Design the open frame in which a small camera, seated in a carrier 22.4 mm wide, can be set by hand at least 35° up or down and then clamped. The carrier turns on a cross axis and offers two M2 threads on one side, one on that axis and one 6.4 mm above it; the lowest corner of the camera swings 10.2 mm from the axis. Underneath is a flat plate of 27.4 x 18.2 mm with two 2 mm pins, 14 mm apart and 5.5 mm behind its centre, standing 1.6 mm proud. A hard landing puts 2 N on the camera about 10 mm from the axis, and 6 N on the whole head. It is used outdoors in the dry, up to 40 °C, at 200 a year.

The frame is a U in PLA, printed on its floor with the cheeks upward. Its outline matches the plate, and cheeks of 2.4 mm leave 22.6 mm inside, 0.2 mm more than the carrier.

The pivot is 12.2 mm above the underside. Over a 1.8 mm floor that gives 10.4 mm, just enough for the 10.2 mm swing, and keeps the camera low.

An arc slot, 2.5 mm wide at 6.4 mm radius, runs 50° each way; a 2 mm screw stops against its ends at 41°. With 100 N on that screw and a friction of 0.25, it holds 0.16 N m, against 0.02 N m in the landing. A 6 mm washer spans the slot.

Both cheeks have the same hole and slot, though only one is used. Their upper corners are rounded to 7.5 mm. Two 2.1 mm holes in the floor take the pins, and the flat underside is a full gluing face.

CAD program (CadQuery, mm):

```python
"""Cradle."""

import math
import cadquery as cq

LEAD_IN = 0.3
CRADLE_W, CRADLE_L, CRADLE_H, CRADLE_R = 27.4, 18.2, 24.2, 1.3
FLOOR_T, CHEEK_T, CHEEK_R = 1.8, 2.4, 7.5
PIVOT_Z, PIVOT_D = 12.2, 2.3
SLOT_R, SLOT_W, SLOT_ANGLE = 6.4, 2.5, 50
DOWELS, DOWEL_HOLE = [(-7, 5.5), (7, 5.5)], 2.1  # for the plate's pins; +y is to the rear


def polar(radius, degrees):
    return radius * math.cos(math.radians(degrees)), radius * math.sin(math.radians(degrees))


cradle = (
    cq.Workplane("XY")
    .box(CRADLE_W, CRADLE_L, CRADLE_H, centered=(True, True, False))
    .edges("|X and >Z")
    .fillet(CHEEK_R)
)
cradle = cradle.faces("|X").edges("not <Z").fillet(CRADLE_R)
cradle = cradle.faces("<Z").edges().chamfer(LEAD_IN)

cradle = cradle.cut(
    cq.Workplane("XY", origin=(0, 0, FLOOR_T))
    .box(CRADLE_W - 2 * CHEEK_T, CRADLE_L, CRADLE_H, centered=(True, True, False))
)
cradle = cradle.faces("|X and (not (<X or >X))").edges("not <Z").chamfer(LEAD_IN)

inner, outer = SLOT_R - SLOT_W / 2, SLOT_R + SLOT_W / 2
slot = (
    cq.Workplane("YZ", origin=(0, 0, PIVOT_Z))
    .moveTo(*polar(inner, 90 - SLOT_ANGLE))
    .threePointArc((0, inner), polar(inner, 90 + SLOT_ANGLE))
    .lineTo(*polar(outer, 90 + SLOT_ANGLE))
    .threePointArc((0, outer), polar(outer, 90 - SLOT_ANGLE))
    .close()
    .extrude(CRADLE_W, both=True)
)
pivot = cq.Workplane("YZ", origin=(0, 0, PIVOT_Z)).circle(PIVOT_D / 2).extrude(CRADLE_W, both=True)
cradle = cradle.cut(slot).cut(pivot)

cradle = (
    cradle.faces("<Z")
    .workplane(origin=(0, 0, 0))
    .pushPoints([(x, -y) for x, y in DOWELS])
    .cskHole(DOWEL_HOLE, DOWEL_HOLE + 2 * LEAD_IN, 90, depth=FLOOR_T)
)

result = cradle
```
